A robot's control cabinet needs its back and right wall. The left wall, floor, roof and door are separate.

- Datum: the cabinet's outer back left corner at the bottom; x right, z up.
- The body is 690 mm wide, 448 mm deep and 2,000 mm high. The left wall fills x = 0 to 2 mm.
- The mounting plate weighs 40 kg with its devices. It hangs inside the back on M5 screws at x = 69 and 645, z = 590, 1,240 and 1,890 mm.
- A cable plate of 476 x 50 mm, with a lug at each end, lies on the outside of the back at x = 325, z = 460 mm. It has a field of grommets 455 x 15 mm and M5 screws 490 mm apart.
- Two door catches with M5 studs sit at the right front edge, x = 676, z = 560 and 1,460 mm.
- A post behind the back takes M5 screws at x = 620, z = 260, 1,060 and 1,760 mm.
- 60 a year.

Back and side in one piece save a 2 m corner seam and give a stiff edge. The shell is 2 mm DC01, laser-cut flat and folded twice: once at the rear corner and once at the front, where a 25 mm lip stiffens the edge and carries the door catches.

The back starts at x = 2 mm, against the inside of the left wall, so that the two can be welded from outside.

Two millimetres of sheet cannot hold an M5 thread. Ten self-clinching nuts in 6.4 mm holes do: six for the mounting plate, two for the cable plate and two for the catches. The 40 kg plate loads each of its six screws by about 65 N.

The cable opening is 460 x 30 mm, just larger than the field of grommets, so the cable plate covers it. Three 5.5 mm holes take the screws into the post. All openings are cut in the flat, before folding.

The model, in CadQuery:

```python
"""Cabinet shell."""

import cadquery as cq

CLEAR = {3: 3.4, 4: 4.5, 5: 5.5, 6: 6.6, 8: 9, 10: 11, 12: 13.5, 24: 26}  # ISO 273 medium
SHEET, BEND_R = 2, 2  # guards and cabinet
CLINCH_HOLE = 6.4
TOP_Z = 2240  # top of all guards
BASE_Z = 240
FRAME_X0 = -1180
BAY_W = 1740
BAY_X1 = FRAME_X0 + BAY_W
CAB_W, CAB_D, CAB_H = 690, 480, TOP_Z - BASE_Z
CAB_DOOR_T = 32
CAB_LIP = 25
BODY_D = CAB_D - CAB_DOOR_T
VENT_X = 885
STILE_BOLT_ZS = (500, 1300, 2000)
CAB_HINGE_ZS = (800, 1700)
CATCH_X = 1236
TALL_X = 1200
TALL_T = 40
BACKPLATE_W = 540
BACKPLATE_H = 1400
BACKPLATE_X = 917
BACKPLATE_Z = 1480
ENTRY_Z, ENTRY_WAYS, ENTRY_PITCH = 700, 23, 20  # cable entry in the cabinet's back
ENTRY_W = ENTRY_WAYS * ENTRY_PITCH
ENTRY_BOLTS = (ENTRY_W + 30, 0)

STILE_BOLTS = [(TALL_X - TALL_T / 2 - BAY_X1, z - BASE_Z) for z in STILE_BOLT_ZS]

# Folded sheet: front lip, side and back
OUTER_R = BEND_R + SHEET
shell = (
    cq.Workplane("XY")
    .moveTo(CAB_W - CAB_LIP, -BODY_D)
    .lineTo(CAB_W - OUTER_R, -BODY_D)
    .tangentArcPoint((OUTER_R, OUTER_R))
    .lineTo(CAB_W, -OUTER_R)
    .tangentArcPoint((-OUTER_R, OUTER_R))
    .lineTo(SHEET, 0)
    .lineTo(SHEET, -SHEET)
    .lineTo(CAB_W - OUTER_R, -SHEET)
    .tangentArcPoint((BEND_R, -BEND_R))
    .lineTo(CAB_W - SHEET, OUTER_R - BODY_D)
    .tangentArcPoint((-BEND_R, -BEND_R))
    .lineTo(CAB_W - CAB_LIP, SHEET - BODY_D)
    .close()
    .extrude(CAB_H)
)

# Holes in the back
stile_holes = cq.Workplane("XZ").pushPoints(STILE_BOLTS).circle(CLEAR[5] / 2).extrude(SHEET)
backplate_nuts = (
    cq.Workplane("XZ", origin=(BACKPLATE_X - BAY_X1, 0, BACKPLATE_Z - BASE_Z))
    .rarray(BACKPLATE_W + 36, (BACKPLATE_H - 100) / 2, 2, 3)
    .circle(CLINCH_HOLE / 2)
    .extrude(SHEET)
)

# Cable entry and its nuts
ENTRY_AT = (VENT_X - BAY_X1, 0, ENTRY_Z - BASE_Z)
entry_window = (
    cq.Workplane("XZ", origin=ENTRY_AT)
    .rect(ENTRY_W, 30)
    .extrude(SHEET)
    .edges("|Y")
    .fillet(4)
)
entry_nuts = (
    cq.Workplane("XZ", origin=ENTRY_AT)
    .pushPoints([(-ENTRY_BOLTS[0] / 2, 0), (ENTRY_BOLTS[0] / 2, 0)])
    .circle(CLINCH_HOLE / 2)
    .extrude(SHEET)
)

# Nuts in the front lip
lip_nuts = (
    cq.Workplane("XZ", origin=(0, SHEET - BODY_D, 0))
    .pushPoints([(CATCH_X - BAY_X1, z - BASE_Z) for z in CAB_HINGE_ZS])
    .circle(CLINCH_HOLE / 2)
    .extrude(SHEET)
)

result = (
    shell.cut(stile_holes)
    .cut(entry_window)
    .cut(backplate_nuts)
    .cut(entry_nuts)
    .cut(lip_nuts)
)
```
